A drone's battery current is shared out to six motors from one conductor per pole. Design that conductor; 80 a year.

Positions are along its centre line, from its middle:

- Main feed: a cable lug for an M5 screw at −57.
- Motor branches: lugs for M4 screws at −40, −30, 5, 15, 50 and 60, each 9 mm wide.
- Electronics: small lugs for M3 screws at −20.5, −12.5 and −4.5.
- It stands on two insulating posts, 9 mm across and 10 mm high, with M3 threads at −47.5 and 32.

Current is 72 A in normal flight and 405 A for a few seconds, at 44.4 V. The other pole's centre line runs parallel, 44 mm away. Neighbouring parts leave ±78 mm of length. A metal plate lies under the posts, so screws can be reached only from above. Expect damp, salty air.

405 A has to enter at one end and leave along the bar with little loss. Copper does this in the least space. I saw it from 20 x 5 mm flat bar, 136 mm long, which leaves 10 mm free at each end.

The narrowest section is at the feed's 5 mm hole: 15 x 5 = 75 mm². That gives 5.4 A/mm² for seconds and 1.0 A/mm² in normal flight.

No nut can be held underneath, so the lug holes are tapped straight into the bar: one M5, six M4 and three M3. The 5 mm thickness is more than one diameter of thread for M4. The two post holes are plain, 3.4 mm, as their screws go on into the posts.

At 20 mm wide the bar leaves 24 mm to one of equal width at the other pole. Tin plating keeps the lug faces from corroding.

CAD program (FreeCAD, mm):

```python
"""Bus bar."""

import FreeCAD as App
import Part
from FreeCAD import Vector

CLEAR = {3: 3.4, 4: 4.5, 5: 5.5, 6: 6.6}
ARM_SOCKETS = (-45, 0, 45)
BUS = (20, 136, 5)
BUS_POSTS, BUS_LUGS, BUS_FEED_Y, BUS_TAPS = (-47.5, 32), (15, 5), -57, (-20.5, -12.5, -4.5)
BUS_HOLES = [y + dy for y in ARM_SOCKETS for dy in BUS_LUGS]


def hole(radius, y):
    return Part.makeCylinder(radius, BUS[2] + 2, Vector(0, y, -1))


bar = Part.makeBox(*BUS, Vector(-BUS[0] / 2, -BUS[1] / 2, 0))
holes = [hole(2, y) for y in BUS_HOLES]
holes += [hole(1.5, y) for y in BUS_TAPS]
holes.append(hole(2.5, BUS_FEED_Y))
holes += [hole(CLEAR[3] / 2, y) for y in BUS_POSTS]
bar = bar.cut(holes)

result = bar
Part.show(result)
```
